Behind a servo motor's rear shield sits its encoder. Design the cover that shields it from coolant spray and knocks, and carries its socket. Datum: the cover's joint face and the shaft axis, z to the rear, y up.

- Rear shield: 2 mm gasket, four M4 screws on a 100 mm circle at 45 degrees; a centring lip, 79.4 mm across, enters by 1.3 mm.
- Inside: a plate 76 mm across up to z = 11.3, and the encoder, 48 mm across, up to z = 45.3. Behind it the lead lies in a loop 52 mm across, up to z = 59.3.
- Socket on top, centred at z = 25.3: flange 38 mm square on a gasket, body hole 26 mm, M3 screws on a 30 mm square, with a sealing patch on the thread, that enter 5.2 to 5.9 mm. Its cups reach 11 mm below the flange and must clear the encoder.
- Stay within a 130 mm circle and z = 95.
- 10,000 a year.

A closed cup with a flange and a flat pad is a natural die casting, and 10,000 a year carry the die. A380 is used, with walls of about 3 mm.

The cup is 86 mm across at the joint, 80 mm inside, so it fits over the lip and clears the 76 mm plate. At 68 mm long with a 3 mm end wall, it leaves 5.7 mm behind the lead's loop. Walls lean by 1.2 degrees outside and 1.3 inside.

The socket needs a flat seat that a round wall can't give. A pad 44 mm wide stands up to y = 52 and is milled flat. There the solder cups end some 18 mm above the encoder. The wall under the pad is over 4.5 mm thick at the M3 threads. These run right through it, so the patch on the screws must keep the coolant out; plain screws would let it in.

The flange is 5 mm thick and widens to 12 mm lugs at the four screws. It also runs round the pad, so the gasket is backed all the way.

CAD program (build123d, mm):

```python
"""Encoder cover."""

import math
from functools import cache
from build123d import *

FLANGE_T = 14
BODY_LENGTH = 231
HOUSING_L = 137
REAR_AT = FLANGE_T + HOUSING_L
SHIELD_T = 10
COVER_D, COVER_WALL, COVER_FLANGE, COVER_FLANGE_T, COVER_PCD, COVER_LUG_D = 86, 3, 4, 5, 100, 12
COVER_PAD_W, COVER_PAD_TOP, COVER_PAD_FROM, COVER_PAD_L, COVER_PAD_WALL = 44, 52, COVER_FLANGE_T + 0.5, 49, 5
COVER_GASKET_T = 2
SQUEEZE = 0.85
COVER_AT = REAR_AT + SHIELD_T + COVER_GASKET_T * SQUEEZE
COVER_L = round(BODY_LENGTH - COVER_AT)
SOCKET_PITCH = 30
SOCKET_HOLE = 26
ENCODER_SOCKET_AT = 188
UP, DOWN = (Align.CENTER, Align.CENTER, Align.MIN), (Align.CENTER, Align.CENTER, Align.MAX)


def slope(angle):
    return math.tan(math.radians(angle))


def turned(point, angle):
    c, s = math.cos(math.radians(angle)), math.sin(math.radians(angle))
    return (point[0] * c - point[1] * s, point[0] * s + point[1] * c, *point[2:])


def circle_of(pcd, count, start=0):
    return [turned((pcd / 2, 0), start + 360 * k / count) for k in range(count)]


def corner_arcs(points):
    """Each corner (x, y) or (x, y, radius) of a closed outline as the points (start,) or (start, middle, end)."""
    corners = []
    for before, here, after in zip([points[-1], *points], points, [*points[1:], points[0]]):
        p = Vector(*here[:2])
        if len(here) < 3 or not here[2]:
            corners.append((p,))
            continue
        a, b = (Vector(*before[:2]) - p).normalized(), (Vector(*after[:2]) - p).normalized()
        half = math.radians(a.get_angle(b)) / 2
        reach = here[2] / math.tan(half)
        corners.append((p + a * reach, p + (a + b).normalized() * (here[2] / math.sin(half) - here[2]), p + b * reach))
    return corners


def outline(points, plane=Plane.XY):
    """A sketch of one closed outline, whose corners may carry a radius."""
    if sum(a[0] * b[1] - a[1] * b[0] for a, b in zip(points, [*points[1:], points[0]])) < 0:
        points = points[::-1]
    corners = corner_arcs(points)
    edges = [Edge.make_three_point_arc(*c) for c in corners if len(c) == 3]
    edges += [Edge.make_line(a[-1], b[0]) for a, b in zip(corners, [*corners[1:], corners[0]]) if (a[-1] - b[0]).length > 1e-6]
    return plane * Face(Wire(edges))


def panel_of(x0, x1, y0, y1, plane=Plane.XY, r=0):
    return outline([(x0, y0, r), (x1, y0, r), (x1, y1, r), (x0, y1, r)], plane)


COVER_SCREWS = circle_of(COVER_PCD, 4, 45)
SOCKET_SCREWS = [(x * SOCKET_PITCH / 2, y * SOCKET_PITCH / 2) for x, y in ((1, -1), (1, 1), (-1, 1), (-1, -1))]


def cover_joint():
    """The outline of the encoder cover's flange and gasket."""
    with BuildSketch() as joint:
        Circle(COVER_D / 2 + COVER_FLANGE)
        with Locations((0, (COVER_PAD_TOP + COVER_FLANGE) / 2)):
            RectangleRounded(COVER_PAD_W + 2 * COVER_FLANGE, COVER_PAD_TOP + COVER_FLANGE, 5)
        with Locations(*COVER_SCREWS):
            Circle(COVER_LUG_D / 2)
        fillet([v for v in joint.vertices() if abs(math.hypot(v.X, v.Y) - COVER_D / 2 - COVER_FLANGE) < 0.01 and abs(v.Y) > 1], 1.5)
    return joint.sketch


@cache
def encoder_cover_room():
    with BuildPart() as room:
        Cone(COVER_D / 2 - COVER_WALL, COVER_D / 2 - COVER_WALL - (COVER_L - COVER_WALL) * slope(1.3), COVER_L - COVER_WALL, align=UP)
        fillet(room.edges().group_by(Axis.Z)[-1], 3)
        extrude(panel_of(COVER_WALL - COVER_PAD_W / 2, COVER_PAD_W / 2 - COVER_WALL, 0, COVER_PAD_TOP - COVER_PAD_WALL + 0.6, r=2.5), amount=COVER_PAD_L - COVER_WALL, taper=1.5)
    return room.part


ENCODER_PAD = Plane(origin=(0, COVER_PAD_TOP, ENCODER_SOCKET_AT - COVER_AT), x_dir=(1, 0, 0), z_dir=(0, 1, 0))


@cache
def encoder_cover_casting():
    with BuildPart() as casting:
        Cone(COVER_D / 2, COVER_D / 2 - COVER_L * slope(1.2), COVER_L, align=UP)
        fillet(casting.edges().group_by(Axis.Z)[-1], 6)
        extrude(panel_of(-COVER_PAD_W / 2, COVER_PAD_W / 2, 0, COVER_PAD_TOP + 1.2, r=2), amount=COVER_PAD_L, taper=1)
        extrude(cover_joint(), amount=COVER_FLANGE_T, taper=2.5)
        add(encoder_cover_room(), mode=Mode.SUBTRACT)
        with Locations(*COVER_SCREWS):
            Cone(2.6, 2.2, COVER_FLANGE_T, align=UP, mode=Mode.SUBTRACT)
    return casting.part


with BuildPart() as cover:
    add(encoder_cover_casting())
    extrude(panel_of(-COVER_D, COVER_D, COVER_PAD_TOP, COVER_D, Plane.XY.offset(COVER_PAD_FROM)), amount=COVER_L, mode=Mode.SUBTRACT)  # the socket's pad
    with Locations(ENCODER_PAD):
        Cylinder(SOCKET_HOLE / 2, COVER_PAD_WALL + 4, align=DOWN, mode=Mode.SUBTRACT)
        with Locations(*SOCKET_SCREWS):
            Cylinder(1.5, COVER_PAD_WALL + 3, align=DOWN, mode=Mode.SUBTRACT)  # M3

result = cover.part
```
